The palm presses this covering with up to 300 N, often wet or gloved, on a pair of pruning shears. It covers the arm of a powder-coated aluminium casting.

Measured from where the arm leaves the casting's head, the bare arm is about 90 mm long. It is 17 mm deep and 14 mm wide at 7 mm, 12 x 17 mm at 25 mm, and 14 x 17 mm at 62 mm, and ends in a dome. Its finger side is an open channel, 14 mm deep at the head and up to about 11 mm deep farther along. The head ends there in a flat face, about 0.7 mm proud of the arm at the sides.

Two sockets in the channel floor, about 40 and 71 mm from the head, are there to locate the arm in tooling. They are 1.5 mm deep and taper to 2.6 mm across at the bottom. When the shears are shut, the other handle comes within 10.5 mm of the bare arm, and fingers need what is left. The covering must not creep or turn. We have no dipping line. 200,000 a year.

A sleeve pushed on afterwards could creep on a wet arm, and dipping isn't available, so I mould soft PVC directly over the coated casting. It follows the arm all round, into the channel and over the domed end, and that shape keeps it from turning.

The wall is 1.5 mm. That leaves about 9 mm to the other handle at the closest place, though the skin stands about 0.8 mm proud of the head's sides. An even wall also cools evenly.

At the head a 1.5 mm web closes the end of the channel, so the skin finishes against metal instead of at a loose edge. Two tapered holes remain where the mould's pins reach through to the sockets. They lie inside the channel, away from the palm.

CAD program (FreeCAD, mm):

```python
"""Upper grip. The origin is the shears' pivot: the arm leaves the head at about x = -43 and runs toward -X, its channel facing -Y."""

import math
import FreeCAD as App
import Part
from FreeCAD import Vector

GRIP_WALL, RIM_R = 1.5, 3  # soft PVC, moulded over the castings instead of dipped
TAIL = [(1, 0), (0.82, 0.13), (0.55, 0.23), (0.2, 0.28)]  # the end's dome: size and advance, as parts of the last section
UPPER_ROWS = ((-43.9, 7.7, -42.6, 34, 7.8, 14), (-51, 8.2, -50, 28, 8.4, 8), (-59, 8.8, -58.5, 24.3, 9.3, 3.4), (-68, 10, -67.5, 25, 9.8, 3),
              (-80, 12.6, -79, 29.4, 9.9, 6), (-93, 16.1, -92, 33.8, 10, 10.5), (-106, 19, -105, 36, 10, 10.5), (-119, 20.6, -118, 36.6, 10, 7.5),
              (-127, 21, -126.5, 36.3, 9.9, 3), (-132.2, 21.9, -131.3, 35, 9, -1))
SOCKETS, SOCKET_D, SOCKET_DEPTH = (14, 24), 2.6, 1.5  # stations where pins of the grip's mould hold the arm from its channel
UPPER_PULL = Vector(math.cos(math.radians(266)), math.sin(math.radians(266)), 0)  # the way that the channel's slide draws


def stations(rows, inset=0.0, count=30):
    """Even steps along a grip: its inner rim, back, half width and channel depth; with an inset, all but the half width are those of the casting inside."""
    rims, backs = Part.BSplineCurve(), Part.BSplineCurve()
    rims.interpolate([Vector(r[0], r[1], r[5]) for r in rows])
    backs.interpolate([Vector(r[2], r[3], r[4]) for r in rows])
    length = rims.length()
    for k in range(count + 1):
        t = k / count * (1 - 0.6 * inset / length)
        on_rim, along_rim = rims.getD1(rims.parameterAtDistance(t * length))
        on_back, along_back = backs.getD1(backs.parameterAtDistance(t * backs.length()))
        rim, back = Vector(on_rim.x, on_rim.y, 0), Vector(on_back.x, on_back.y, 0)
        across = (back - rim).normalize()
        rim_in, back_in = (across * (inset / abs(along.cross(Vector(0, 0, 1)).normalize().dot(across)))
                           for along in (along_rim, along_back))
        depth = on_rim.z
        yield rim + rim_in, back - back_in, on_back.z, depth + 0.2 * inset * min(depth, 1)


def rim_crest(half):
    """How far from the middle the two rims of a grip stand."""
    return max(half - RIM_R, half / 2)


def cubic_bspline(poles):
    """The clamped cubic B-spline with evenly spaced knots."""
    knots = [float(k) for k in range(len(poles) - 2)]
    mults = [4] + [1] * (len(knots) - 2) + [4]
    curve = Part.BSplineCurve()
    curve.buildFromPolesMultsKnots(poles, mults, knots, False, 3)
    return curve.toShape()


def u_section(rim, back, half, depth, inset):
    """A handle's U section, from its two rims to its rounded back."""
    high, width, crest = (back - rim).Length, half - inset, rim_crest(half)
    channel, crown = max(crest - RIM_R + inset, 0.3 * crest), min(0.5 * high, 0.8 * width)
    side = [(depth, 0.85 * channel), (0.05 * depth, channel), (0, crest), (0.03 * high, width - 0.1), (0.3 * high, width),
            (high - 0.9 * crown, width), (high - 0.16 * crown, 0.72 * width)]
    seam = (depth, 0.1 * channel)
    poles = [seam, (depth, 0.3 * channel), *side, (high + 0.08 * crown, 0), *[(h, -z) for h, z in reversed(side)], (depth, -0.2 * channel), seam]
    return Part.Wire([cubic_bspline([rim + (back - rim) * (h / high) + Vector(0, 0, z) for h, z in poles])])


def arm(rows, inset=0.0):
    """The body through a grip's rows; with an inset, the casting inside it."""
    steps = list(stations(rows, inset))
    sections, (rim, back, *_) = [u_section(*step, inset) for step in steps], steps[-1]
    onward = aft(rim, back) * (back - rim).Length
    middle = (rim + back) * 0.5
    dome = [sections[-1].scaled(size, middle).translated(onward * on) for size, on in TAIL]
    return Part.makeLoft(sections, True, False, False, 8).fuse(Part.makeLoft(dome, True, False, False, 8))


def aft(rim, back):
    """The direction square to a section, toward the tail."""
    normal = (back - rim).cross(Vector(0, 0, 1)).normalize()
    return normal if normal.x < 0 else normal * -1


def mouth(rows):
    """The plane where a grip meets its head: x runs from the rims to the back, z along the grip."""
    rim, back = Vector(*rows[0][:2], 0), Vector(*rows[0][2:4], 0)
    x_dir, normal = (back - rim).normalize(), aft(rim, back)
    return App.Placement(rim, App.Rotation(x_dir, normal.cross(x_dir), normal, "ZXY"))


def mould_pins(rows, pull):
    """The pins that reach through a grip into sockets in the floor of the casting's channel."""
    steps = list(stations(rows, GRIP_WALL))
    floors = [rim + (back - rim).normalize() * depth for rim, back, _, depth in (steps[k] for k in SOCKETS)]
    return [Part.makeCone(SOCKET_D / 2, SOCKET_D / 2 + 0.5, 5, floor - pull * SOCKET_DEPTH, pull) for floor in floors]


def envelope(rows):
    """The outside of a grip: its channel is closed against the head."""
    _, _, half, depth = next(stations(rows))
    crest = rim_crest(half)
    wall = Part.makeBox(depth + 0.2, 2 * crest, GRIP_WALL, Vector(0.8, -crest, 0))
    wall.Placement = mouth(rows)
    return arm(rows).fuse(wall).removeSplitter()


result = (
    envelope(UPPER_ROWS)
    .cut(mould_pins(UPPER_ROWS, UPPER_PULL))
    .cut(arm(UPPER_ROWS, GRIP_WALL))
)
Part.show(result)
```
